An electrical cabinet on an orchard machine needs a cover that keeps out dust and dew and comes off with four screws. The cabinet is an open box, 600 x 480 mm outside, with 2 mm walls; screws of 4.8 mm go into its top and bottom walls, 200 mm to each side of the middle and 12.8 mm behind its front edge. A foam strip, 10 mm wide and 3 mm thick, lies between cover and edge and should be squeezed to 2.2 mm; a flat strap 25 mm wide passes over the cover's front and is unbolted first, and 40 covers are needed each year. Some of the cabinets hold 400 V, so each cover has an M6 earth stud welded to its inner face, 170 mm below the middle, for a lead to the cabinet.

Since the screws enter the top and bottom walls, the cover must wrap round the box. It is a shallow tray of 2 mm S235, laser-cut and folded on all four sides, then painted. The earth stud is a bought part and isn't in the model; it is welded on before painting and its contact face is masked, as paint and foam would keep the cover from a sure earth. The folds also stiffen a large flat sheet.

Inside, it is 0.4 mm larger than the box on each side, so it measures 604.8 x 484.8 mm outside. That slips on over paint, yet keeps the foam on the box's edge.

The screws set the squeeze. The outer face is 2 + 2.2 mm ahead of the box's edge and the screws are 12.8 mm behind it, so their holes lie 17 mm from the outer face. A 25 mm lip puts their centres 8 mm from its edge. The holes are 5.5 mm for 4.8 mm screws, which allows for the folds' tolerance.

The lip's corners stay open; the foam does the sealing.

The model, in CadQuery:

```python
"""Cabinet door. z = 0 is its outer face, and z points into the cabinet.

DOOR_Z and DOOR_SCREW_Z count forward from the rear of the 4 mm plate that the cabinet is welded to.
"""

import cadquery as cq

SIDE_T = 4
SHEET_T = 2
DOOR_CLEAR = 5.5
CABINET = (600, 480, 190)
DOOR_LIP = 25
DOOR_SCREWS = 400
DOOR_PLAY = 0.4
DOOR_GAP = 2.2
SIDES = (-1, 1)


def flanges(length, width, t, height):
    """Two folded edges along x, on opposite sides of a tray of that outer width."""
    y = width / 2 - 2 * t
    return (
        cq.Workplane("YZ")
        .moveTo(y, 0)
        .radiusArc((y + 2 * t, 2 * t), -2 * t)
        .lineTo(y + 2 * t, height)
        .lineTo(y + t, height)
        .lineTo(y + t, 2 * t)
        .radiusArc((y, t), t)
        .close()
        .extrude(length / 2, both=True)
        .mirror("XZ", union=True)
    )


def tray(w, h, t, height):
    """Sheet on z = 0 within a w x h outline, with its four edges folded up to that height."""
    base_w, base_h = w - 4 * t, h - 4 * t
    return (
        cq.Workplane("XY")
        .rect(base_w, base_h)
        .extrude(t)
        .union(flanges(base_w - 2, h, t, height))
        .union(flanges(base_h - 2, w, t, height).rotate((0, 0, 0), (0, 0, 1), 90))
    )


DOOR_Z = SIDE_T + CABINET[2] + DOOR_GAP + SHEET_T
DOOR_SCREW_Z = DOOR_Z - DOOR_LIP + 8
DOOR = [side + 2 * (SHEET_T + DOOR_PLAY) for side in CABINET[:2]]

w, h = DOOR
screw_holes = (
    cq.Workplane("XZ")
    .pushPoints([(s * DOOR_SCREWS / 2, DOOR_Z - DOOR_SCREW_Z) for s in SIDES])
    .circle(DOOR_CLEAR / 2)
    .extrude(h, both=True)
)

result = tray(w, h, SHEET_T, DOOR_LIP).cut(screw_holes)
```
